Oil splashes and dust must stay out of the mains terminal box on a vacuum pump's motor, so the joint under its lid needs a seal.

The box's rim is a flat plastic edge, 2.5 mm wide, 156 x 183 mm outside with corners of 11 mm radius. The lid's edge matches it. Hard stops hold the two 1 mm apart. Four pillars for the lid's screws, 11.5 mm across at that height, stand inside: two 13 mm from the front edge, 28 mm either side of the middle, and two 13 mm from the rear edge, 60 mm either side.

The lid comes off now and then to change a fuse, and the seal should stay in place and close again. Expect up to 70 °C and oil mist. 4,000 a year.

Plastic edges aren't flat enough for a hard gasket, and four screws can't press one evenly. Closed-cell nitrile sponge stands the oil and needs little force. A sheet 1.5 mm thick is squeezed by a third in the 1 mm gap.

It is die cut as one closed frame, so it has no joint to leak. A strip as narrow as the 2.5 mm rim would be awkward to cut and lay, so the frame is 4.2 mm wide. Its outside lies 0.3 mm in from the box's edge and doesn't show; the surplus hangs 2 mm inward, still 2.7 mm clear of the pillars at front and rear.

An adhesive back holds it to the box when the lid is lifted.

The model, in CadQuery:

```python
"""Lid gasket, with its underside on z = 0; y runs to the rear, from 117 mm in front of the box's front edge."""

import cadquery as cq

SPONGE_T = 1.5
TERMINAL_W = 156
TERMINAL_FRONT = 117
TERMINAL_REAR = 300


def terminal_prism(inset, height):
    """The terminal's outline, inset and extruded."""
    return (
        cq.Workplane("XY", origin=(0, (TERMINAL_FRONT + TERMINAL_REAR) / 2, 0))
        .rect(TERMINAL_W - 2 * inset, TERMINAL_REAR - TERMINAL_FRONT - 2 * inset)
        .extrude(height)
        .edges("|Z")
        .fillet(11 - inset)
    )


outside = terminal_prism(0.3, SPONGE_T)
inside = terminal_prism(4.5, SPONGE_T)

result = outside.cut(inside)
```
